- Closes the back of a laboratory instrument's mains compartment and lets out about 15 W of heat without a fan.
- Datum: outer face of the left side wall, as seen from the instrument's front, and the bench. Sizes in mm.
- Sits between side walls 317 apart, flush with their rear edges, 1.5 behind the lips it rests on.
- Lower lip reaches up to 34 above the bench, upper lip down to 216. Both have M4 threads at 40, 160 and 280 from the left, at heights 24 and 225.
- The top edge of the case is rounded from 234.5 up to 238.
- At the foot of each side wall a flange turns inward and runs to the wall's rear edge; its bend reaches up to 13.5.
- An earth lead ends on an M4 stud that this part carries, 50 from the left and 100 up.
- Must come off for service; fingers must not reach the wiring.
- 200 a year.

A flat lid needs no bends: the lips behind it give the stiffness. I laser-cut it from 1.5 mm steel, which brings it flush with the walls, and powder-coat it with the earth stud's place masked.

It measures 316.4 × 220 mm. That leaves 0.3 mm at each side wall and keeps the top edge below the rounded corner of the case. Six 4.5 mm holes match the lips.

Heat leaves by convection, so there are two rows of 16 slots, one low and one high, each slot 40 × 4 mm. Together they open about 50 cm². The 4 mm width keeps fingers out. Both rows lie between the lips, at 45 to 85 and 165 to 205 mm above the bench, so nothing covers them. A 4 mm hole takes the earth stud.

CAD program (CadQuery, mm):

```python
"""Rear cover. X runs from the left side wall's outer face, Y up from the bench; Z = 0 is the cover's outer face, and Z points into the case."""

import cadquery as cq

WIDTH = 320
HEIGHT = 228
SHEET = 1.5
FOOT_H = 7
BASE_T = 3
MID = WIDTH / 2
FLOOR = FOOT_H + BASE_T
TOP = FLOOR + HEIGHT
CLEAR = {3: 3.4, 4: 4.5, 5: 5.5}
COVER_XS, COVER_ZS = (40, MID, WIDTH - 40), (FOOT_H + 17, TOP - 13)
COVER_GAP, COVER_MARGIN = 0.3, 4
VENT_L, VENT_W, VENT_PITCH, VENT_COUNT, VENT_ZS = 40, 4, 12, 16, (FLOOR + 55, FLOOR + 175)
STUD_D = 4
COVER_STUD = (50, FLOOR + 90)


cover = (
    cq.Workplane("XY", origin=(MID, (FLOOR + TOP) / 2, 0))
    .rect(WIDTH - 2 * (SHEET + COVER_GAP), HEIGHT - 2 * COVER_MARGIN)
    .extrude(SHEET)
    .edges("|Z")
    .fillet(2)
)

for z in VENT_ZS:
    vents = (
        cq.Workplane("XY", origin=(MID, z, 0))
        .rarray(VENT_PITCH, 1, VENT_COUNT, 1)
        .slot2D(VENT_L, VENT_W, 90)
        .extrude(SHEET)
    )
    cover = cover.cut(vents)

cover = (
    cover.faces(">Z")
    .workplane(origin=(0, 0, SHEET))
    .pushPoints([(x, z) for x in COVER_XS for z in COVER_ZS])
    .hole(CLEAR[4])
    .faces(">Z")
    .workplane(origin=(0, 0, SHEET))
    .pushPoints([COVER_STUD])
    .hole(STUD_D)
)

result = cover
```
